Near each corner of a simulator's base frame, a levelling foot with an M12 stud needs something to screw into. The frame's side tube, of S235 with a 2 mm wall, is 50 mm deep, from 28 to 78 mm above the floor, and the stud's axis lies 23.5 mm in from the tube's inner face. The stud is threaded from 16 to 66 mm above the floor and takes a lock nut 10.8 high on top, whose seat is 41.7 mm above the floor. In the worst case one foot carries 2.5 kN. Each machine has four such places, 400 a year, and the frame is welded and powder coated.

The load wants to bend whatever sticks out from the tube, so the part is a short cantilever: a 10 mm S235 plate, 70 mm square, with one edge welded along the tube and an upright rib along each side.

At the weld the moment is 2,500 x 23.5 = 59 N m. Over a width of 70 that gives 50 MPa in the plate, well within the steel.

With the plate alone, the tube's wall is not. Even if the moment spreads over 140 mm of tube and is halved between the wall above the plate and below it, each millimetre of the 2 mm wall takes 210 N mm. That is about 315 MPa, and S235 yields at 235, so a bare plate dents the tube in the worst case. That is why the tab has two upright ribs of 5 mm S235, one along each side of the plate, 33 high at the tube and tapering over 40 mm to 5, welded to plate and tube. They carry the moment to the tube's upper corner, and leave 60 mm between them for the lock nut's spanner.

The moment becomes a push at the ribs' tops, where the wall is stiffest, and a pull at the plate, 38 mm apart and 1.55 kN each. Each rib pushes with half of that, 2.3 mm below the middle of the tube's top wall. Over 15 mm of tube this makes 120 N mm a millimetre, or about 180 MPa. The pull acts 7.7 mm above the middle of the bottom wall. So close to it, the pull spreads from the plate's 70 mm by only about 7.7 mm to each side, and over these 85 mm makes 140 N mm a millimetre, or about 210 MPa. Both are within the steel, the pull by only a tenth.

The M12 hole sits 11.5 mm off the plate's centre, toward the tube, because the foot's place is fixed. It still leaves 13 mm between the lock nut's corners and the tube for a spanner. The thread runs through the full 10 mm, and the lock nut takes up its play. Laser cutting, tapping and tumbling finish the plate before welding. The ribs are cut and tumbled likewise, and are welded to the plate before it goes on the tube.

The part in FreeCAD (millimetres):

```python
"""Foot tab. z = 0 is its underside, 31.7 above the floor; its edge at x = 35 is welded to the tube."""

import FreeCAD as App
import Part
from FreeCAD import Vector

SHEET = 1.5
TUBE_W = 30
PLATE = 10  # welded pads
BASE = (1200, 2000, 110)  # width, length, corner cut
FOOT_TAB, CORNER_FOOT = (70, 70), (545, 830)  # a corner foot is set from above, with the side panel off
FOOT_THREAD = 12
TAB_RIB, TAB_RIB_NOSE, TAB_RIB_T = (40, 33), 5, 5  # length, and height at the tube; they end just under the tube's upper corner

TAB_X = BASE[0] / 2 - SHEET - TUBE_W - FOOT_TAB[0] / 2
TAB_FOOT = (CORNER_FOOT[0] - TAB_X, 0)

size = FOOT_TAB
part = Part.makeBox(size[0], size[1], PLATE, Vector(-size[0] / 2, -size[1] / 2, 0))
part = part.cut(Part.makeCylinder(FOOT_THREAD / 2, PLATE, Vector(*TAB_FOOT, 0)))

edge, tip = size[0] / 2, size[0] / 2 - TAB_RIB[0]
ribs = []
for s in (-1, 1):  # the ribs, welded to plate and tube, are drawn as one with the plate
    y = s * (size[1] - TAB_RIB_T) / 2 - TAB_RIB_T / 2
    points = [(tip, PLATE), (edge, PLATE), (edge, PLATE + TAB_RIB[1]), (tip, PLATE + TAB_RIB_NOSE), (tip, PLATE)]
    profile = Part.Face(Part.makePolygon([Vector(x, y, z) for x, z in points]))
    ribs.append(profile.extrude(Vector(0, TAB_RIB_T, 0)))

result = part.multiFuse(ribs).removeSplitter()
Part.show(result)
```
